A rover's instrument pod hangs from a bow under the hub axis and needs steadying at its four lower corners. Design the member that does this; forty a year.

Work in a plane through the hub axis, tilted 11.7° from vertical. Measure x from the rover's middle and depth below the axis.

- Pod end: socket mouth at x 205, depth 296. The socket runs 22 mm into the pod; the member leaves it outward, rising 8°.
- Hub end: socket bottom at x 597, depth 24. The socket is 22 mm deep, and the member enters it rising 75° outward.

Both sockets are bonded and will be bored with 0.3 mm play. A 100 mm drop puts about 3 N across the pod end, with neither end free to turn. Keep below 0.6 of yield. A rolling cage passes outside, at radius 254 near x 584. It has to be sprung in by hand after pod and hub end are in place.

Both sockets lie in one plane, so I can roll the stay from straight rod: two tangent arcs turn it from 8° to 75°. That suits forty a year without tooling.

The rod is 3 mm 7075-T6. Its ends cannot turn, so 3 N over the 460 mm straight from socket mouth to socket mouth (386 along x, 251 in height) bends the rod at its ends with up to about 3 × 460 / 2 = 690 N mm. Divided by a section modulus of 2.65 mm³, that is about 260 MPa, just over half of the 503 MPa yield and below the 0.6 allowed. The rod is also thin enough to flex into its second socket by hand.

Each end is straight for the 22 mm in its socket and a little beyond, 5 mm at the pod and 3 mm at the hub. So no bend begins inside a bonded joint. The curve keeps well inside the cage.

CAD program (CadQuery, mm):

```python
"""Lower stay."""

import math
import cadquery as cq

YOKE_X = 576
STAY_D = 3
STAY_Y, STAY_POD_SLOPE, STAY_YOKE_SLOPE, STAY_SOCKET, STAY_ROOT_R = 60, 8, 75, 22, 24
LOWER_STAY = (290, 21)
POD_L = 410


def node(place, along=0):
    """The point so far along a place's heading, and that heading."""
    x, z, slope = place
    heading = cq.Vector(math.cos(math.radians(slope)), math.sin(math.radians(slope)))
    return cq.Vector(x, z) + heading * along, heading


def halfway(p, t, q, u):
    """Where the two tangent arcs that lead from one node to the next meet."""
    chord, spread = q - p, 2 * (1 - t.dot(u))
    lead = chord.dot(t + u)
    leg = (math.sqrt(lead ** 2 + spread * chord.dot(chord)) - lead) / spread
    return (p + t * leg + q - u * leg) * 0.5


def stay_ends(drop, inset):
    """A stay lies in a plane through the axis: its place at the pod's end wall and at the bottom of the yoke's socket."""
    return (POD_L / 2, -math.hypot(drop, STAY_Y), STAY_POD_SLOPE), (YOKE_X + inset, -STAY_ROOT_R, STAY_YOKE_SLOPE)


pod, yoke = stay_ends(*LOWER_STAY)
start, heading = node(pod, -STAY_SOCKET)
p, t = node(pod, 5)
q, u = node(yoke, -STAY_SOCKET - 3)
end, _ = node(yoke)
middle = halfway(p, t, q, u)
diameter = STAY_D

centre_line = (
    cq.Workplane("XZ")
    .moveTo(start.x, start.y)
    .lineTo(p.x, p.y)
    .tangentArcPoint((middle.x, middle.y), relative=False)
    .tangentArcPoint((q.x, q.y), relative=False)
    .lineTo(end.x, end.y)
    .wire()
)

result = (
    cq.Workplane(cq.Plane(origin=(start.x, 0, start.y), xDir=(0, 1, 0), normal=(heading.x, 0, heading.y)))
    .circle(diameter / 2)
    .sweep(centre_line)
)
```
